In a robot finger with joint locks, the right half of the middle link is what the lock of its own joint holds. The left half meets it in the middle plane; measure y along the link from its axis, and x toward the pad. At y = 0 it turns by 110° in a 7.2 mm bore, 3.7 mm deep. Inside its pivot slides the lock pin's 5.3 mm head, which has four slots, 1.34 mm wide, from a radius of 1.53 outward. The head's inner face moves between 2.6 and 1.3 mm from the middle plane. A 2.4 mm spring presses on it from the left, through this half. The lock bears 0.16 N m. Its 1 mm string, 6.05 mm out, ends on this link. At y = 30.5 the fingertip turns by 90° on a 7 mm trunnion, 3.6 high, and a 2.4 mm spring on that axis presses 0.7 N against this side. A 1 mm tendon pulls 48 N, 2.9 mm in front of the axes, and a rubber return band of two strands up to 4 N, 2.9 mm behind them. Needed: 2,000 a year, for damp air.

The lock's torque enters through the pivot, so that is where I begin. The trunnion is 7 mm thick and 3.6 high, with a 5.54 mm bore from which four keys, 1.1 mm wide, stand inward to a radius of 1.65. At 0.16 N m each key takes 160 / (4 x 2.1) = 19 N on roughly 0.75 mm², or 25 MPa, which PA6 bears. The bore's floor, 1.3 mm from the middle plane, stops the freed pin.

The string runs in a short groove to a 1.3 mm hole at y = 7.2, where its knot lies inside. At the far axis the cheek is closed 4.7 mm out, and the tip's spring rests on the remaining 1.6 mm.

All of it opens at the middle plane or to the outside, so a two-plate mould will do. A hub of 2.4 mm radius and a 2.6 mm post beyond it hold the tendon's arm. Two pegs and one snap hook join the left half.

CAD program (CadQuery, mm):

```python
"""Long second link right."""

import math
import cadquery as cq

DRAFT, SLIGHT = 1, 0.6  # degrees, on the outside and on pockets, hook and windows
TONGUE_R, TONGUE_T, SHOULDER, CHEEK_R, FORK = 4.6, 1.7, 4.9, 4.8, 1.85
TRUNNION_D, TRUNNION_TOP, PLAY = 7, 3.6, 0.2
BORE_SHIFT = 0.08  # a cheek's bore lies so much beyond its teeth, and the cords draw the trunnion into line with them
HUB_R, CORD_ARM, CORD_WAY = 2.4, 2.9, 1.3
BAND_WAY = 1.8
BEAK_D, BEAK = 2.6, (2.1, 4.75)  # post for the tendon
STRING_FLOOR, STRING_WAY, KEEPER_TOP, ANCHOR = 5.5, 1.2, 7.5, 7.2
CLUTCH_D, CLUTCH_PLAY = 5.3, 0.24  # the play is on diameters and across keys
CLUTCH_AT = 2.6
CLUTCH_STROKE = 1.3
KEYS, KEY_W, KEY_R = 4, 1.1, 1.65
SPINE = 4.7
BRAKE_SPRING_D = 2.4
LINK_WALL, SIDE_WALL, PEG_D, PEG_L, PEG_BOSS_D, PEG_PLAY = 1.2, 1.6, 2, 3, 3.8, 0.06
SNAP_T, SNAP_BARB, SNAP_CATCH, SNAP_NOSE, SNAP_RIB, LINK_HOOK_W = 1, 0.5, 2.4, 1.6, 1.2, 2.8
HALF, BACK, PAD, CORNER = 6.3, 4.8, 7, 2  # the link's section
TIP_PAD = 5.8
length, bend, pegs, hook_y = 30.5, 90, (11, 21), 15.5


def sin(angle):
    return math.sin(math.radians(angle))


def cos(angle):
    return math.cos(math.radians(angle))


def tan(angle):
    return math.tan(math.radians(angle))


def inset(corners, d):
    """The corners of a counterclockwise polygon after its sides have moved inward by d."""
    points = [cq.Vector(*corner) for corner in corners]
    moved = []
    for before, point, after in zip(points[-1:] + points[:-1], points, points[1:] + points[:1]):
        come, go = (point - before).normalized(), (after - point).normalized()
        moved.append((point + (go - come) * (d / come.cross(go).z)).toTuple()[:2])
    return moved


def drafted(corners, start, end, angle=DRAFT):
    """The polygon at height start, narrowing by the draft toward height end."""
    far = inset(corners, abs(end - start) * tan(angle))
    wires = [cq.Wire.makePolygon([(x, y, z) for x, y in points], close=True) for points, z in ((corners, start), (far, end))]
    return cq.Workplane(obj=cq.Solid.makeLoft(wires, True))


def span(x0, x1, y0, y1):
    return [(x0, y0), (x1, y0), (x1, y1), (x0, y1)]


def block(x0, x1, y0, y1, start, end):
    return cq.Workplane("XY").box(x1 - x0, y1 - y0, end - start, centered=False).translate((x0, y0, start))


def disc(d, place, start, end):
    return cq.Workplane("XY", origin=(*place, start)).circle(d / 2).extrude(end - start)


def peg(d, length):
    """A peg that hangs from z = 0, with its lead-in."""
    return cq.Workplane("XY").circle(d / 2).extrude(-length).faces("<Z").chamfer(0.3)


def snap_window(width, top, bottom):
    """Where the mould reaches through the wall to a barb or to its rib, which lies at -y; a pin in it frees the hook"""
    return drafted(span(-width / 2 - 0.3, width / 2 + 0.3, -SNAP_RIB - 0.2, 0.2), top, bottom, SLIGHT)


def snap_hook(width, root, catch):
    """Hangs from z = root. A window or a slide then forms its barb, which points to -y and catches at z = -catch."""
    nose = catch + SNAP_NOSE
    ramp = (
        cq.Workplane("YZ")
        .polyline([(-SNAP_BARB - 0.2, -catch), (0.4, -nose), (-SNAP_BARB - 0.2, -nose)])
        .close()
        .extrude(width, both=True)
    )
    return drafted(span(-width / 2, width / 2, -SNAP_BARB - 0.08, SNAP_T + 0.15), root + 0.1, -nose, SLIGHT).cut(ramp)


def swung(x, y, angle):
    """A point of the next link after the joint has bent by angle."""
    return x * cos(angle) + y * sin(angle), length + y * cos(angle) - x * sin(angle)


def link_bar(half, back, pad, corner, length):
    lean = half * sin(DRAFT)
    return (
        cq.Workplane("XZ")
        .polyline([(-back, 0), (pad, 0), (pad - lean, half), (lean - back, half)])
        .close()
        .extrude(-length)
        .edges("|Y")
        .edges(">Z")
        .fillet(corner)
    )


stop, clear = bend + 1, TIP_PAD + 0.1


def link_outline(z):
    """Seen from the side: shoulder, cheek, and the notch that the next link bends into."""
    pad, back, top = PAD + 1, -BACK - 1, length + CHEEK_R
    corners = [
        (-2.6, top),
        (back, top + 2.6 + back),
        (back, SHOULDER),
        (SHOULDER - 0.2, SHOULDER),
        (pad, pad + 0.2),
        swung(clear, pad, stop),
        swung(clear, clear, stop),
        swung(CHEEK_R, CHEEK_R, stop),
        (CHEEK_R * tan(stop / 2), top),  # the cheek rounds this corner
    ]
    d = z * tan(DRAFT)
    r = CHEEK_R - d
    return (
        cq.Workplane("XY", origin=(0, 0, z))
        .polyline(inset(corners, d)[:-1])
        .lineTo(*swung(0, r, stop))
        .threePointArc(swung(0, r, stop / 2), (0, length + r))
        .close()
        .val()
    )


# The outside of a half link, with its tongue.
half = cq.Workplane(obj=cq.Solid.makeLoft([link_outline(0), link_outline(HALF + 1)], True))
half = half.intersect(link_bar(HALF, BACK, PAD, CORNER, length + 10))
half = half.union(disc(2 * TONGUE_R, (0, 0), 0, TONGUE_T).union(block(-TONGUE_R, TONGUE_R, 0, SHOULDER + 1, 0, TONGUE_T)))
half = half.union(peg(TRUNNION_D, TRUNNION_TOP).mirror("XY"))
way = STRING_WAY / 2
half = half.cut(block(-way, way, SHOULDER - 1, ANCHOR, STRING_FLOOR, KEEPER_TOP))
keys = (
    cq.Workplane("XY", origin=(0, 0, CLUTCH_AT - CLUTCH_STROKE))
    .polarArray(KEY_R + CLUTCH_D / 4, 0, 360, KEYS)
    .rect(CLUTCH_D / 2, KEY_W)
    .extrude(TRUNNION_TOP - CLUTCH_AT + CLUTCH_STROKE)
)
half = half.cut(disc(CLUTCH_D + CLUTCH_PLAY, (0, 0), CLUTCH_AT - CLUTCH_STROKE, TRUNNION_TOP).cut(keys))

# Pockets between the ribs, the pegs' bosses and the beak.
left, right, floor = -BACK, PAD, SHOULDER + LINK_WALL
slant = LINK_WALL * math.sqrt(2)
u, v = clear + LINK_WALL, CHEEK_R - LINK_WALL
pockets = [
    [(left, floor), (floor - 0.2 - slant, floor), (right, right + 0.2 + slant), (right, pegs[0] - 0.5), (left, pegs[0] - 0.5)],
    span(left, right, pegs[0] + 0.5, hook_y - SNAP_RIB),
    span(left, right, hook_y, pegs[1] - 0.5),
    [
        (left, pegs[1] + 0.5),
        (right, pegs[1] + 0.5),
        swung(u, right, stop),
        swung(u, u - slant, stop),
        swung(v + slant, v, stop),
        swung((TONGUE_R + v * cos(stop)) / sin(stop), v, stop),
        (left, length - TONGUE_R),
    ],
]
inner_half = HALF - SIDE_WALL
height = inner_half + 1
bar = link_bar(inner_half, BACK - LINK_WALL, PAD - LINK_WALL, CORNER - LINK_WALL, length + 10)
bosses = [(PEG_BOSS_D / 2, (0, y)) for y in pegs] + [(BEAK_D / 2 + 0.7, BEAK)]
for pocket in pockets:
    room = drafted(pocket, 0, height, SLIGHT).intersect(bar)
    for r, place in bosses:
        room = room.cut(cq.Workplane(obj=cq.Solid.makeCone(r, r + height * tan(SLIGHT), height, cq.Vector(*place, 0))))
    half = half.cut(room)

# The tendon passes between hub and beak, the return band behind the hub.
cord_ways = (
    block(-6, 7, -6, SHOULDER, 0, CORD_WAY / 2)
    .union(block(CORD_ARM - CORD_WAY / 2, CORD_ARM + CORD_WAY / 2, 0, length, 0, CORD_WAY / 2))
    .union(disc(BEAK_D + 2 * CORD_WAY, BEAK, 0, CORD_WAY / 2))
)
for y in pegs:  # it slides on the pegs' round bosses
    cord_ways = cord_ways.union(
        block(0, CORD_ARM, y - 0.5, y + 0.5, 0, CORD_WAY / 2).cut(disc(PEG_BOSS_D, (0, y), 0, CORD_WAY / 2))
    )
half = half.cut(cord_ways.cut(disc(2 * HUB_R, (0, 0), 0, CORD_WAY / 2)))
half = half.cut(block(-CORD_ARM - CORD_WAY / 2, CORD_WAY / 2 - CORD_ARM, SHOULDER - 0.1, length, 0, BAND_WAY / 2))
half = half.cut(disc(BRAKE_SPRING_D + 0.4, (0, 0), 0, TRUNNION_TOP))
half = half.cut(disc(CORD_WAY, (0, ANCHOR), 2, KEEPER_TOP))

# The fork and the bore for the next link's trunnion.
half = half.cut(block(-9, 9, length - SHOULDER, length + 9, 0, FORK))
half = half.cut(disc(TRUNNION_D + PLAY, (0, length + BORE_SHIFT), 0, TRUNNION_TOP + 0.1))
half = half.cut(disc(CLUTCH_D, (0, length), 0, SPINE))

# Each post is whole on the right half, so that no seam lies under the tendon; the left half backs the beak's end.
half = half.union(peg(BEAK_D, CORD_WAY + 0.35).translate((*BEAK, CORD_WAY / 2)))
for y in pegs:
    half = half.union(peg(PEG_D - PEG_PLAY, PEG_L).translate((0, y, 0)))
half = half.union(snap_hook(LINK_HOOK_W, SPINE, SNAP_CATCH).translate((0, hook_y, 0)))
half = half.cut(snap_window(LINK_HOOK_W, HALF + 0.1, -SNAP_CATCH).translate((0, hook_y, 0)))

result = half
```
